This is the visible frame round the display of a small mains meter. It lies in a recess in the front cover, 50.6 x 43.6 mm with 0.4 mm corners and 2.15 mm deep. A clear window 0.75 mm thick already covers the recess's floor, and the frame is fixed on top of it. It must not stand above the cover's face.

Behind the window, centred on the same point, is an LCD glass of 46 x 39 mm. Hide the glass's edges all round and leave at least 42 x 34 mm to read. The case is flame-rated, and the frame sees only fingers and -10 to 40 °C. We need 100,000 a year, with no mark on the front.

The frame is moulded in PC V0, like a case part, and a straight-pull mould is enough. Its outline is 50.3 x 43.3 mm, which leaves 0.15 mm a side in the recess. At 1.2 mm thick, on the 0.75 mm window, it leaves 0.2 mm to the cover's face for two layers of thin tape, so no edge stands proud to be picked at.

The opening is 43.4 x 35.4 mm. It covers the glass by 1.3 mm at the sides and 1.8 mm above and below. The bars that remain, 3.4 to 4 mm wide, give adhesive tape a good land.

The front must stay clean, so the gate is on the back, in a pit 2 mm across and 0.5 mm deep. Its stub stays below the face that is taped down.

The model, in FreeCAD:

```python
"""Bezel."""

import math

import FreeCAD as App
import Part
from FreeCAD import Vector

DRAFT = 1
BEZEL = (50.3, 43.3)
BEZEL_T = 1.2
VIEW = (43.4, 35.4)
GATE_PIT = (0, -19.7, 0.5)


def rounded_rectangle(length, width, r, z):
    """A centred rectangular wire at height z with corners of radius r."""
    x, y = length / 2, width / 2
    cx, cy = x - r, y - r
    up = Vector(0, 0, 1)
    return Part.Wire([
        Part.makeLine(Vector(-cx, -y, z), Vector(cx, -y, z)),
        Part.makeCircle(r, Vector(cx, -cy, z), up, 270, 360),
        Part.makeLine(Vector(x, -cy, z), Vector(x, cy, z)),
        Part.makeCircle(r, Vector(cx, cy, z), up, 0, 90),
        Part.makeLine(Vector(cx, y, z), Vector(-cx, y, z)),
        Part.makeCircle(r, Vector(-cx, cy, z), up, 90, 180),
        Part.makeLine(Vector(-x, cy, z), Vector(-x, -cy, z)),
        Part.makeCircle(r, Vector(-cx, -cy, z), up, 180, 270),
    ])


def pad(size, z0, z1, r, draft=DRAFT):
    """A drafted oblong boss, of that size at z0 and narrowing toward z1."""
    inset = abs(z1 - z0) * math.tan(math.radians(draft))
    start = rounded_rectangle(size[0], size[1], r, z0)
    end = rounded_rectangle(size[0] - 2 * inset, size[1] - 2 * inset, r - inset, z1)
    return Part.makeLoft([start, end], True, True)


bezel = pad(BEZEL, 0, BEZEL_T, r=0.4)
bezel = bezel.cut(pad(VIEW, BEZEL_T, 0, r=0.2))

# sinks the gate
x, y, depth = GATE_PIT
pit = Part.makeCone(1, 1 - depth * math.tan(math.radians(20)), depth, Vector(x, y, 0))
bezel = bezel.cut(pit)

result = bezel
Part.show(result)
```
